The top platform of a mapping robot, ten a year, rests on four columns with M2.5 threads at (±41, 0) and (±77.5, 112), x and y in mm. On it stand a scanner with M2.5 feet at (±28, 26) and (±20, 96), whose 15.6 x 4.2 plug passes down at (0, 54), and a round switch at (-64.5, 27.5) that needs a 20.2 hole in 0.8 to 2.5 of panel, has a key rib 2 wide reaching 10.8 out toward +x, and hangs 18 below the top face; underneath go an adapter board with holes at (-6, 94.5) and (6, 107.5), and a loose cell holder, its top 20.4 below that face, which must never touch the switch's lugs and may be stopped over x -53.5 and -38.5 and over its rear wall at y 68.75. Allow a hand's 50 N at (0, 116) or (80, 12).

Almost everything here hangs from the underside, so I print the deck in PLA with its top face on the bed and all features growing upward from it. The sheet is 170 x 131 x 2.5 mm and solid.

Two ribs, 8 mm wide and 5 mm high, run across it near the front and rear columns. With 50 N at (0, 116), a rib and the strip above it see 50 x 155 / 4 / 75 = 26 MPa, about half of PLA's strength. The front corner overhangs its column and has to be tested.

At the switch, a recess thins the panel to 2 mm, safely inside the range its wings take, and a 2.2 mm notch receives the key. A frame with 2.4 mm walls reaches down to 0.5 mm above the cell holder. It ends lower than the lugs, so a holder that jumps meets the frame first.

The plug passes through a chamfered 20 x 9 mm port. The adapter sits on two bosses with brass inserts.

CAD program (FreeCAD, mm):

```python
"""Upper deck, drawn the way up that it is used: its underside lies on z = 0 and its top face on z = 2.5."""

import FreeCAD as App
import Part
from FreeCAD import Vector

SIDES = (-1, 1)
M25 = 2.5
M25_CLEAR = 2.9
CHASSIS_TOP = 64.5
DECK_T = 2.5
LOWER_TOP = CHASSIS_TOP + DECK_T
DECK_FRONT_Y = -10
UPPER_NOSE_X, UPPER_X, UPPER_SHOULDER_Y, UPPER_REAR_Y = 51, 85, 10, 121
PILLAR_L = 52.5
INSERT_HOLE_D = M25 + 1
INSERT_HOLE_L = 6
PILLARS = [(s * x, y) for x, y in ((41, 0), (77.5, 112)) for s in SIDES]
UPPER_UNDER = LOWER_TOP + PILLAR_L
LIDAR_PORT, CABLE_CHAMFER = (20, 9), 0.7
RIB_W, RIB_H, RIB_YS, RIB_XS = 8, 5, (8, 116.5), (44, 72)  # under the upper deck: full height to the first x, run out at the second
TRAY_AT = (-61, 40)
TRAY_FLOOR = 2.6
STOP_FRONT_Y, STOP_WALL, STOP_GAP = 42, 2.4, 0.5  # under the upper deck: it keeps the cells off the switch's lugs
HOLDER, HOLDER_WALL, HOLDER_SHIFT = (62, 57.5, 32), 1.5, 0.75
CELL_PITCH = 15
SWITCH_AT = (-64.5, 27.5)
SWITCH_HOLE = 20.2
SWITCH_PANEL = 2
SWITCH_RECESS_D = 26
SWITCH_KEY_W, SWITCH_KEY_R, SWITCH_KEY_PLAY = 2, 10.8, 0.2  # the rib that keeps it from turning
PI_BOSS_D = 7
LIDAR_Y = 54
LIDAR_FEET = [(s * x, y) for x, y in ((28, -28), (20, 42)) for s in SIDES]
ADAPTER_AT = (0, 101)
ADAPTER_SCREWS = ((-6, -6.5), (6, 6.5))
ADAPTER_BOSS_H = 4.6


def moved(points, by):
    return [(x + by[0], y + by[1]) for x, y in points]


def hole_rims(deck, at, size):
    return [e for e in deck.Edges if e.BoundBox.ZLength < 0.01
            and all(abs(p - c) < s / 2 + 0.01 for p, c, s in zip(e.CenterOfMass, at, size))]


def prism(points, way):
    """A closed polygon, extruded along way."""
    return Part.Face(Part.makePolygon(points + points[:1])).extrude(way)


def centred_box(at, size, z, height):
    """A box with its middle at a point in plan, standing on z."""
    return Part.makeBox(size[0], size[1], height, Vector(at[0] - size[0] / 2, at[1] - size[1] / 2, z))


def rounded_box(at, size, z, height, radius):
    """A centred box with its upright edges rounded."""
    box = centred_box(at, size, z, height)
    return box.makeFillet(radius, [e for e in box.Edges if e.BoundBox.ZLength > height / 2])


half = ((UPPER_NOSE_X, DECK_FRONT_Y), (UPPER_X, UPPER_SHOULDER_Y), (UPPER_X, UPPER_REAR_Y))
outline = [Vector(x, y, 0) for x, y in half] + [Vector(-x, y, 0) for x, y in half[::-1]]
deck = prism(outline, Vector(0, 0, DECK_T))
deck = deck.cut(rounded_box((0, LIDAR_Y), LIDAR_PORT, -1, DECK_T + 2, 2))
deck = deck.makeChamfer(CABLE_CHAMFER, hole_rims(deck, (0, LIDAR_Y), LIDAR_PORT))

added = []
for y in RIB_YS:
    profile = ((-RIB_XS[1], 0), (-RIB_XS[0], -RIB_H), (RIB_XS[0], -RIB_H), (RIB_XS[1], 0))
    added.append(prism([Vector(x, y - RIB_W / 2, z) for x, z in profile], Vector(0, RIB_W, 0)))

holes = []
for x, y in moved(ADAPTER_SCREWS, ADAPTER_AT):
    foot = Vector(x, y, -ADAPTER_BOSS_H)
    added.append(Part.makeCylinder(PI_BOSS_D / 2, ADAPTER_BOSS_H, foot))
    holes.append(Part.makeCylinder(INSERT_HOLE_D / 2, INSERT_HOLE_L, foot))

switch = Vector(*SWITCH_AT, 0)
holes.append(Part.makeCylinder(SWITCH_HOLE / 2, DECK_T, switch))
holes.append(Part.makeCylinder(SWITCH_RECESS_D / 2, DECK_T - SWITCH_PANEL, switch))
key_w = SWITCH_KEY_W + SWITCH_KEY_PLAY
holes.append(Part.makeBox(SWITCH_KEY_R + SWITCH_KEY_PLAY, key_w, DECK_T, switch - Vector(0, key_w / 2, 0)))

# the stop: a frame that stands over the two cells nearest the deck's middle and over the holder's rear wall
w, long = CELL_PITCH + STOP_WALL, TRAY_AT[1] + HOLDER_SHIFT + (HOLDER[1] - HOLDER_WALL + STOP_WALL) / 2 - STOP_FRONT_Y
stop_at = (TRAY_AT[0] + CELL_PITCH, STOP_FRONT_Y + long / 2)
stop_h = UPPER_UNDER - (LOWER_TOP + TRAY_FLOOR + HOLDER[2] + STOP_GAP)
stop = rounded_box(stop_at, (w, long), -stop_h, stop_h, STOP_WALL / 2)
added.append(stop.cut(centred_box(stop_at, (w - 2 * STOP_WALL, long - 2 * STOP_WALL), -stop_h, stop_h)))

for x, y in PILLARS + moved(LIDAR_FEET, (0, LIDAR_Y)):
    holes.append(Part.makeCylinder(M25_CLEAR / 2, DECK_T + 2, Vector(x, y, -1)))

deck = deck.multiFuse(added).removeSplitter()
for hole in holes:
    deck = deck.cut(hole)

result = deck.removeSplitter()
Part.show(result)
```
